Frame of a throttle servo, between top case and cover; 100,000 a year, oil mist, 70 °C. Datum: plan centre; heights from servo's underside; mm.
- Outline 40.5 × 19.7, seams at 3.5 and 25.8. Top case opens 38.5 × 18.0 inside at the upper seam. Four 2 mm screws pass at (±18, ±7.5).
- Motor at x 9.15: 17.1 × 18, face at 20.7, 6 mm boss, M1.6 screws at y ±6. Its 3.84 pinion reaches 24.5.
- Fixed 1.5 mm pins: x 0.75, foot 21.5, gear from 23.0, 14.2 wheel at 23.2–24.2; x 9.75, foot 25.6, gear from 28.8, inside a bell (8.4 bore, 15.4 rim) from 24.6.
- x −10.25: 6 × 10 × 3 bearing from 25.8, 240 N, inner ring fixed; 17.5 output wheel from 26.4. Sensor below 20.7: 13 mm body, 5 mm pilot, 3 mm shaft upward, screw at (−4.45, 6.4).
- Board 19 × 16.9, top at 10.6, centre x −9.3, screw at (−2.8, −5.7).
- Grommet neck 6 × 2.8, −x wall, lower seam.

Every gear axis starts from this piece, so one moulding in PA6-GF30 holds all the seats below the gears. A 1.8 mm deck carries the motor and sensor underneath and the gears on top. Below it the walls are 0.9 to 1.3 mm thick. The outside narrows towards the cover and the room widens towards it, both by 0.5°, so the piece leaves its mould.

The second pin stands almost over the motor pinion, so a 7.6 mm tower bridges that pinion and holds the pin above it. Tower and well rim are cut back to let the low wheel drop straight in. Pin seats are 1.485 mm, a press for 1.5 mm pins.

The bearing's inner ring presses on a hollow 6.04 mm post, and the sensor's shaft passes through it. At 240 N the post sees about 36 MPa in bending at its foot. A cradle round the motor stiffens the deck under the first pin. Ledges and a screw boss carry the board. Lips 0.8 mm high locate the top case and break off where the output wheel passes.

The part in CadQuery (millimetres):

```python
"""Middle case."""

import math
import cadquery as cq

case_l, case_w, corner_r = 40.5, 19.7, 1.0
draft_angle = 0.5
seam_break = 0.12
low_seam = 3.5
top_seam = 25.8
screw_pitch = (36.0, 15.0)
screw_clear_d, screw_pilot_d = 2.2, 1.65
top_room = (38.5, 18.0)
tray_room, low_room, column_r = (36.7, 16.1), (38.0, 17.0), 2.2
deck_z = 20.7
deck_top = 22.5
lip_h = 0.8
lip_gap = 0.05
wall = 1.0
inside_r = 0.3
lip_span = (31.4, 10.4)
lip_break = 8.0
# gears: module, teeth, shift
motor_pinion, wheel_a = (0.3, 10, 0.4), (0.3, 46, -0.4)
pinion_b, wheel_c = (0.4, 10, 0.35), (0.4, 35, -0.35)
pinion_c, output_wheel = (0.5, 10, 0.35), (0.5, 34, -0.35)


def tip_d(gear):
    module, teeth, shift = gear
    return module * (teeth + 2 + 2 * shift)


def centres(pinion, wheel):
    module, pinion_teeth, _ = pinion
    _, wheel_teeth, _ = wheel
    return module * (pinion_teeth + wheel_teeth) / 2


output_x = -case_l / 2 + 10.0
centre_x = output_x + centres(pinion_c, output_wheel)
short_x = centre_x + centres(pinion_b, wheel_c)
motor_x = centre_x + centres(motor_pinion, wheel_a)
pinion_a_z = (23.0, 26.3)
pinion_b_z = (28.8, 33.5)
end_play = 0.2
pin_seat_d = 1.485
pin_boss_d = 3.3
pin_lead_in = 0.2
centre_pin_z = 21.5
short_pin_z = 25.6
well_r, well_rim_z = tip_d(wheel_a) / 2 + 0.22, 23.9
tower_r, tower_z, roof_z, pinion_room_d = 3.8, 26.2, 24.9, 4.4
bearing_w = 3.0
relief = 0.2
lower_bearing_z = 25.8
shoulder_d = 6.8
post_d = 6.04
post_top = lower_bearing_z + bearing_w - relief
lead_in = 0.3
motor_boss_d = 6.0
motor_boss_h = 1.0
motor_pocket_d = 17.2
motor_ring_z = 13.3
motor_screw_hole = 1.8
motor_screw_y = (-6.0, 6.0)
pot_h = 4.5
pot_shaft_d = 3.0
pot_pilot_d = 5.0
pot_pilot_h = 0.8
pot_tab, pot_tab_t, pot_screw_l, pot_boss_d = (5.8, 6.4), 0.8, 5.0, 4.2
pot_z = deck_z - pot_h
board_x = -9.3
board_t = 1.0
board_z = 9.6
board_ledges = ((-13.0, -1), (-13.0, 1), (-1.0, 1))
board_screw = (6.5, -5.7)
grommet_neck = (6.0, 2.8)
grommet_squeeze = 0.4
grommet_notch = tuple(size - grommet_squeeze for size in grommet_neck)
grommet_z = low_seam
slope = math.tan(math.radians(draft_angle))
low_room_out = (deck_z - low_seam) * slope  # the room widens toward the cover by this much a side
tray_h = top_seam + lip_h - deck_top
tray_out = tray_h * slope  # the tray widens toward the top case by this much a side
waist_z = (low_seam + top_seam) / 2  # the screw holes are cored from both ends


def at(x, y, z):
    return cq.Workplane("XY", origin=(x, y, z))


def under(x, y, z):
    """A workplane at z that faces down; its y is reversed."""
    return cq.Workplane(cq.Plane((x, y, z), (1, 0, 0), (0, 0, -1)))


def cone(x, y, z, r1, r2, h):
    """A cone that stands on z, r1 at its foot and r2 at its top."""
    return cq.Workplane(obj=cq.Solid.makeCone(r1, r2, h, cq.Vector(x, y, z)))


def rounded(length, width, r):
    return cq.Sketch().rect(length, width).vertices().fillet(r)


def corner_posts(r, reach):
    """Four blocks that reach r inward from the case screws and run out into the corners."""
    x, y = screw_pitch[0] / 2, screw_pitch[1] / 2
    return (
        cq.Sketch()
        .rarray(screw_pitch[0] + reach - r, screw_pitch[1] + reach - r, 2, 2)
        .rect(r + reach, r + reach)
        .reset()
        .vertices(cq.selectors.BoxSelector((-x, -y, -1), (x, y, 1)))
        .fillet(r)
    )


skin = (
    under(0, 0, top_seam)
    .placeSketch(rounded(case_l, case_w, corner_r))
    .extrude(top_seam - low_seam, taper=draft_angle)
    .faces("<Z or >Z")
    .edges()
    .chamfer(seam_break)
)
pot_screw, board_boss = (output_x + pot_tab[0], pot_tab[1]), (board_x + board_screw[0], board_screw[1])
lip_x, lip_y = top_room[0] / 2 - lip_gap, top_room[1] / 2 - lip_gap

# for motor, sensor and board
room = (
    at(0, 0, low_seam)
    .placeSketch(rounded(low_room[0] + 2 * low_room_out, low_room[1] + 2 * low_room_out, corner_r / 2))
    .extrude(deck_z - low_seam, taper=draft_angle)
    .faces(">Z")
    .edges()
    .fillet(inside_r)
)
room = room.cut(
    under(0, 0, deck_z).placeSketch(corner_posts(column_r, 1.7)).extrude(deck_z - low_seam, taper=draft_angle)
)
# cradle round the motor, which stiffens the deck under the centre pin
cradle_r = motor_pocket_d / 2 + wall
room = room.cut(
    under(motor_x, 0, deck_z)
    .moveTo(0, -cradle_r)
    .threePointArc((-cradle_r, 0), (0, cradle_r))
    .close()
    .extrude(deck_z - motor_ring_z, taper=draft_angle)
).cut(
    under(motor_x - 5.6 / 2, 0, deck_z)
    .rect(5.6, case_w - wall)
    .extrude(deck_z - motor_ring_z, taper=draft_angle)
)
room = room.union(
    cone(motor_x, 0, low_seam, motor_pocket_d / 2 + low_room_out, motor_pocket_d / 2, deck_z - low_seam)
)
# ledges for the board, bosses for its screw and the sensor's
room = room.cut(
    under(0, 0, deck_z)
    .pushPoints([(x, -side * (low_room[1] / 2 - 0.1)) for x, side in board_ledges])
    .rect(1.1, 1.8)
    .extrude(deck_z - board_z - board_t, taper=draft_angle)
)
pot_web = (case_w - wall) / 2 - pot_screw[1]
room = room.cut(
    under(pot_screw[0], pot_screw[1] + pot_web / 2, deck_z)
    .slot2D(pot_web + pot_boss_d, pot_boss_d, 90)
    .extrude(deck_z - pot_z - pot_tab_t, taper=draft_angle)
)
board_web = (case_w - wall) / 2 + board_boss[1]
room = room.cut(
    under(*board_boss, deck_z)
    .circle(pot_boss_d / 2)
    .extrude(deck_z - board_z - board_t, taper=draft_angle)
).cut(
    under(board_boss[0], board_boss[1] - board_web / 2, deck_z)
    .rect(wall, board_web)
    .extrude(deck_z - board_z - board_t, taper=draft_angle)
)

# for the gears
tray = (
    under(0, 0, top_seam + lip_h)
    .rect(tray_room[0] + 2 * tray_out, tray_room[1] + 2 * tray_out)
    .extrude(tray_h, taper=draft_angle)
)
tray = tray.cut(
    at(0, 0, deck_top)
    .placeSketch(corner_posts(column_r + tray_out, 1.7 + tray_out))
    .extrude(tray_h, taper=draft_angle)
)

# lips that locate the top case, broken where the output wheel passes
lips = (
    at(0, 0, top_seam)
    .rect(2 * lip_x, lip_span[1])
    .extrude(lip_h)
    .union(at(0, 0, top_seam).rect(lip_span[0], 2 * lip_y).extrude(lip_h))
    .cut(at(output_x, 0, top_seam).rect(case_w, lip_break).extrude(lip_h))
    .cut(at(output_x, 0, top_seam).rect(lip_break, case_w).extrude(lip_h))
)
part = skin.union(lips).cut(room).cut(tray)
part = (
    part.faces(">Z")
    .edges()
    .filter(lambda e: abs(e.Center().x) > lip_x - 0.01 or abs(e.Center().y) > lip_y - 0.01)
    .chamfer(lead_in)
)

# tower over the motor pinion and rim of the well, both cut back so that wheel A drops straight in
part = (
    part.union(cone(short_x, 0, deck_top, tower_r, tower_r - 0.1, tower_z - deck_top))
    .union(at(centre_x, 0, deck_top).circle(well_r + wall).extrude(well_rim_z - deck_top))
    .cut(cone(centre_x, 0, deck_top, well_r, well_r + 0.04, tower_z - deck_top))
    .union(at(centre_x, 0, deck_top).circle(pin_boss_d / 2 + 0.5).extrude(pinion_a_z[0] - deck_top))
    .union(at(short_x, 0, tower_z).circle(pin_boss_d / 2).extrude(pinion_b_z[0] - tower_z))
)

# post for the lower bearing
post = (
    at(output_x, 0, deck_top)
    .circle(post_d / 2)
    .extrude(post_top - deck_top)
    .faces(">Z")
    .edges()
    .chamfer(lead_in)
)
part = part.union(
    cone(output_x, 0, deck_top, shoulder_d / 2 + 0.1, shoulder_d / 2, lower_bearing_z - deck_top)
).union(post)

# the motor's pinion, boss and screws
part = (
    part.cut(at(motor_x, 0, deck_z).circle(pinion_room_d / 2).extrude(roof_z - deck_z))
    .cut(at(motor_x, 0, deck_z).circle(motor_boss_d / 2 + 0.02).extrude(motor_boss_h + end_play))
    .cut(cone(motor_x, 0, deck_z, motor_boss_d / 2 + lead_in, motor_boss_d / 2, lead_in))
)
for y in motor_screw_y:
    part = part.cut(at(motor_x, y, deck_z).circle(motor_screw_hole / 2).extrude(deck_top - deck_z))

# pin seats
for x, floor, mouth in ((centre_x, centre_pin_z, pinion_a_z[0]), (short_x, short_pin_z, pinion_b_z[0])):
    part = part.cut(at(x, 0, floor).circle(pin_seat_d / 2).extrude(mouth - floor)).cut(
        cone(x, 0, mouth - pin_lead_in, pin_seat_d / 2, pin_seat_d / 2 + pin_lead_in, pin_lead_in)
    )

# the sensor's pilot, shaft and screw, and the board's screw
part = (
    part.cut(at(output_x, 0, deck_z).circle(pot_pilot_d / 2 + lip_gap).extrude(pot_pilot_h + end_play))
    .cut(cone(output_x, 0, deck_z, pot_pilot_d / 2 + lead_in, pot_pilot_d / 2, lead_in))
    .cut(cone(output_x, 0, deck_z, pot_shaft_d / 2 + 0.2, pot_shaft_d / 2 + 0.1, 10))
    .cut(at(*pot_screw, pot_z).circle(screw_pilot_d / 2).extrude(pot_screw_l + 0.5))
    .cut(
        cone(*board_boss, board_z + board_t, screw_pilot_d / 2, screw_pilot_d / 2 - 0.09, deck_z - board_z - board_t)
    )
    .cut(cone(*board_boss, board_z + board_t, screw_clear_d / 2, screw_pilot_d / 2 - 0.1, 0.5))
)

# notch for the grommet, holes for the case screws
part = part.cut(at(-case_l / 2, 0, grommet_z).box(4, *grommet_notch))
core_h = top_seam - waist_z
waist_r, mouth_r = screw_clear_d / 2, screw_clear_d / 2 + core_h * slope
for x in (-screw_pitch[0] / 2, screw_pitch[0] / 2):
    for y in (-screw_pitch[1] / 2, screw_pitch[1] / 2):
        part = part.cut(cone(x, y, waist_z, waist_r, mouth_r, core_h)).cut(
            cone(x, y, low_seam, mouth_r, waist_r, core_h)
        )

result = part
```
